We need the plate that joins a camera drone's landing leg to its carbon arm. Two of them stand either side of the arm, one on each face of the clamps.

Take the arm's axis, at the leg's centre line, as datum. Two clamp blocks, each 10 mm long and 40 mm tall, sit 24 mm either side of it along the arm. Their M3 bolts lie 16 mm above and below the axis. The leg's two M4 bolts cross the centre line 35 and 75 mm below the axis.

The worst landing is a sideways drift caught on one leg. It pushes the two leg bolts in opposite directions along the arm, with about 1.6 kN on each hole of each plate. The aircraft lives outdoors. We build 80 a year.

All the holes lie in one plane and the load runs in that plane, so a flat plate is enough. At 80 a year I laser it from 2 mm 6061-T6 and anodise it.

The leg bolts decide the thickness: 1,600 N / (4 × 2 mm) = 200 MPa of bearing pressure, below the alloy's yield of about 276 MPa.

The top is 58 mm wide, so it covers both clamp blocks to their outer ends, and it reaches 21 mm above the axis, just past them. From 27 mm below the axis the sides taper to 22 mm at the foot, because bending fades towards the lower leg bolt. The plate ends 12 mm below that bolt's centre.

Clamp holes are 3.4 mm and leg holes 4.5 mm, for clearance. Corners are rounded to 3 mm.

The part in OpenSCAD (millimetres):

```openscad
// Leg gusset.

$fn = 96;

CLEAR_3 = 3.4;
CLEAR_4 = 4.5;
THIN = 2;
ARM_Z = 645;
CLAMP_BOLTS = 32;
LEG_CLAMPS = 48;
GUSSET_W = 58;
GUSSET_TIP = 22;
GUSSET_TOP = 21;
GUSSET_KNEE = -27;
GUSSET_END = -87;
GUSSET_BOLT_Z = [610, 570];
CORNER_R = 3;

LEG_CLAMP_BOLTS = [for (y = [-1, 1], x = [-1, 1]) [x * LEG_CLAMPS / 2, y * CLAMP_BOLTS / 2]];

module holes(points, d) {
    for (p = points)
        translate(p) circle(d = d);
}

module outline() {
    half = [
        [GUSSET_TIP / 2, GUSSET_END],
        [GUSSET_W / 2, GUSSET_KNEE],
        [GUSSET_W / 2, GUSSET_TOP]
    ];
    offset(r = CORNER_R) offset(delta = -CORNER_R)
        polygon(concat(half, [for (i = [len(half) - 1 : -1 : 0]) [-half[i][0], half[i][1]]]));
}

linear_extrude(height = THIN)
    difference() {
        outline();
        holes(LEG_CLAMP_BOLTS, CLEAR_3);
        holes([for (z = GUSSET_BOLT_Z) [0, z - ARM_Z]], CLEAR_4);
    }
```
